Design the chassis of a benchtop centrifuge, 2,000 a year: it carries the works, closes floor and back, and vents warm air. From mid-width, front seam and underside (x, y, z, mm): a hood 392 wide inside, 430 deep, roof underside at z 256.5, takes side screws at y 24, 215, 406, z 13; M6 feet at (±160, 55 and 385), a 13 kg drive at (±97, 169 and 273), guard screws 156 round (0, 227) at 77, 90, 103° and every 120°, a front bracket at (0 and ±130, 16), units at (-142, 287.5 and 342.5), (163, 208 and 298) and (-17, 128.5 and 142.5). The back holds a 27.5 x 47.5 inlet at x -145, z 70 and a converter, M4, 131 x 60 about x 118, z 55. Two lid hinges on top, M4 at x ±120 and ±142, y 414, twist it 5.5 N m each. The lid lock's release cord is reached from below through a plugged 12 mm hole at (20, 40). The floor also takes five M4 cable clips and six M4 earth studs, and the back one more stud, for the lid.

Floor and back carry the works, so I make them one folded piece in 2 mm galvanised sheet. Laser cutting places all the holes in one setting, and the zinc saves painting a part seen only from behind and below.

The floor's sides turn up 26 mm, which stiffens it and gives the hood's screws something to hold. Overall width is 391.4 mm, 0.3 mm clear of the hood on each side. Between its bends the rear wall widens to 390.4 mm to close the box.

At the top the wall folds forward into a flange for the hinges. On each side a further lip, 150 mm long, turns down and spreads the hinge's twist along the flange.

Two millimetres holds fewer than three M4 threads, so many holes are sized for clinch nuts. Twenty-five slots, 4 x 50 mm, let the air out above the converter.

The part in CadQuery (millimetres):

```python
"""Base. Floor, side flanges and rear wall, whose top flange carries the hinges"""

from math import cos, radians, sin
import cadquery as cq

WIDTH, DEPTH, DECK, FOOT_H = 395, 430, 268, 10
HEIGHT = DECK - FOOT_H
AXIS_Y = 227
SKIN = 1.5
CHASSIS = 2
FLANGE = 26
CLEAR = {2: 2.4, 3: 3.4, 4: 4.5, 5: 5.5, 6: 6.6}
CLINCH = {4: (5.4, 7.9, 2), 5: (6.4, 8.7, 2), 6: (8.7, 11, 4)}  # hole, body, height
SIDE_SCREWS_Y, SIDE_SCREW_Z = (24, 215, 406), 13
HOOD_PLAY = 0.3
BASE_HALF, BASE_FRONT = WIDTH / 2 - SKIN - HOOD_PLAY, 4
FEET = [(x, y) for x in (-160, 160) for y in (55, 385)]
SUPPLY_AT, SUPPLY_PITCH, RESISTOR_AT, RESISTOR_PITCH, RELEASE_AT, RELEASE_D = (-142, 315), 55, (163, 253), 90, (20, 40), 12  # on the floor
EARTH_STUDS = [(-110, 405), (-90, 405), (138, 232), (120, 232), (-115, 45), (-135, 45)]  # one each for inlet, supply, converter, motor, bowl and housing
CABLE_CLIPS = [(-65, 80), (-118, 235), (87, 80), (133, 208), (-20, 345)]
INLET_AT, INLET_CUT, CONVERTER_AT, CONVERTER_PITCH, LID_EARTH_AT = (-145, 70), (27.5, 47.5), (118, 55), (131, 60), (-105, 195)  # on the rear wall
BRACKET_SCREWS = [(x, 16) for x in (-130, 0, 130)]
LEG_ANGLES = (90, 210, 330)
LEG_SCREW_R = 156
LEG_HOLES = (-13, 0, 13)
STAND_SCREWS = [(x, y) for x in (-97, 97) for y in (-58, 46)]
SWAY_SCREWS = [(-17, -84.5), (-17, -98.5)]
HINGE_X = 131
HINGE_PITCH = 22
HINGE_FOOT_Y = 414
SIDES = (-1, 1)


def around(r, angles, centre=(0, 0)):
    return [(centre[0] + r * cos(radians(a)), centre[1] + r * sin(radians(a))) for a in angles]


def hinge_holes(y):
    return [(s * HINGE_X + t * HINGE_PITCH / 2, y) for s in SIDES for t in SIDES]


CONVERTER_SCREWS = [(CONVERTER_AT[0] + s * CONVERTER_PITCH[0] / 2, CONVERTER_AT[1] + t * CONVERTER_PITCH[1] / 2) for s in SIDES for t in SIDES]
SUPPLY_SCREWS = [(SUPPLY_AT[0], SUPPLY_AT[1] + s * SUPPLY_PITCH / 2) for s in SIDES]
FLOOR_SCREWS = [(RESISTOR_AT[0], RESISTOR_AT[1] + s * RESISTOR_PITCH / 2) for s in SIDES] + [(x, AXIS_Y + y) for x, y in SWAY_SCREWS]
FRAME_SCREWS = [(x, AXIS_Y + y) for x, y in STAND_SCREWS + around(LEG_SCREW_R, [a + b for a in LEG_ANGLES for b in LEG_HOLES])]

top, half = HEIGHT - SKIN, BASE_HALF - 2 * CHASSIS - 1
bend = 2 * CHASSIS  # outside radius; the inside radius is CHASSIS

# floor, rear wall and top flange
base = (
    cq.Workplane("YZ")
    .moveTo(BASE_FRONT, 0)
    .lineTo(DEPTH - bend, 0)
    .tangentArcPoint((DEPTH, bend), relative=False)
    .lineTo(DEPTH, top - bend)
    .tangentArcPoint((DEPTH - bend, top), relative=False)
    .lineTo(DEPTH - 24, top)
    .lineTo(DEPTH - 24, top - CHASSIS)
    .lineTo(DEPTH - bend, top - CHASSIS)
    .tangentArcPoint((DEPTH - CHASSIS, top - bend), relative=False)
    .lineTo(DEPTH - CHASSIS, bend)
    .tangentArcPoint((DEPTH - bend, CHASSIS), relative=False)
    .lineTo(BASE_FRONT, CHASSIS)
    .close()
    .extrude(half, both=True)
)

# a lip spreads each hinge's pull along the flange
lip_y = DEPTH - 28
lip = (
    cq.Workplane("YZ", origin=(half, 0, 0))
    .moveTo(HINGE_FOOT_Y, top)
    .lineTo(lip_y + bend, top)
    .tangentArcPoint((lip_y, top - bend), relative=False)
    .lineTo(lip_y, top - 18)
    .lineTo(lip_y + CHASSIS, top - 18)
    .lineTo(lip_y + CHASSIS, top - bend)
    .tangentArcPoint((lip_y + bend, top - CHASSIS), relative=False)
    .lineTo(HINGE_FOOT_Y, top - CHASSIS)
    .close()
    .extrude(-150)
)
base = base.union(lip).union(lip.mirror("YZ"))

# floor and side flanges
tray = (
    cq.Workplane("XZ", origin=(0, BASE_FRONT, 0))
    .moveTo(-BASE_HALF, FLANGE)
    .lineTo(-BASE_HALF, bend)
    .tangentArcPoint((bend - BASE_HALF, 0), relative=False)
    .lineTo(BASE_HALF - bend, 0)
    .tangentArcPoint((BASE_HALF, bend), relative=False)
    .lineTo(BASE_HALF, FLANGE)
    .lineTo(BASE_HALF - CHASSIS, FLANGE)
    .lineTo(BASE_HALF - CHASSIS, bend)
    .tangentArcPoint((BASE_HALF - bend, CHASSIS), relative=False)
    .lineTo(bend - BASE_HALF, CHASSIS)
    .tangentArcPoint((CHASSIS - BASE_HALF, bend), relative=False)
    .lineTo(CHASSIS - BASE_HALF, FLANGE)
    .close()
    .extrude(-(DEPTH - BASE_FRONT - 8))
)
base = base.union(tray)

# between its bends the wall fills the housing
wall = (
    cq.Workplane("XZ", origin=(0, DEPTH, HEIGHT / 2))
    .rect(2 * BASE_HALF - 1, HEIGHT - 16)
    .extrude(CHASSIS)
    .edges("|Y")
    .fillet(2)
)
base = base.union(wall)

inlet = (
    cq.Workplane("XZ", origin=(INLET_AT[0], DEPTH, INLET_AT[1]))
    .rect(*INLET_CUT)
    .extrude(CHASSIS)
    .edges("|Y")
    .fillet(1)
)
rear = cq.Workplane("XZ", origin=(0, DEPTH, 0))
base = (
    base.cut(inlet)
    .cut(rear.pushPoints(CONVERTER_SCREWS).circle(CLINCH[4][0] / 2).extrude(CHASSIS))
    .cut(rear.pushPoints([LID_EARTH_AT]).circle(2).extrude(CHASSIS))
)

# the cooling air leaves here
vents = (
    cq.Workplane("XZ", origin=(0, DEPTH, 150))
    .rarray(12, 1, 25, 1)
    .slot2D(50, 4, 90)
    .extrude(CHASSIS)
)
base = base.cut(vents)

for places, d in ((FEET, CLINCH[6][0]), (FRAME_SCREWS, CLEAR[6]), (FLOOR_SCREWS + CABLE_CLIPS, CLINCH[4][0]), (SUPPLY_SCREWS, CLEAR[3]),
                  (BRACKET_SCREWS, CLEAR[5]), (EARTH_STUDS, 4), ([RELEASE_AT], RELEASE_D)):
    base = base.cut(cq.Workplane("XY").pushPoints(places).circle(d / 2).extrude(CHASSIS))

hinge_screws = (
    cq.Workplane("XY", origin=(0, 0, top - CHASSIS))
    .pushPoints(hinge_holes(HINGE_FOOT_Y))
    .circle(CLINCH[4][0] / 2)
    .extrude(CHASSIS)
)
side_screws = (
    cq.Workplane("YZ")
    .pushPoints([(y, SIDE_SCREW_Z) for y in SIDE_SCREWS_Y])
    .circle(CLINCH[4][0] / 2)
    .extrude(WIDTH, both=True)
)
base = base.cut(hinge_screws).cut(side_screws)

result = base
```
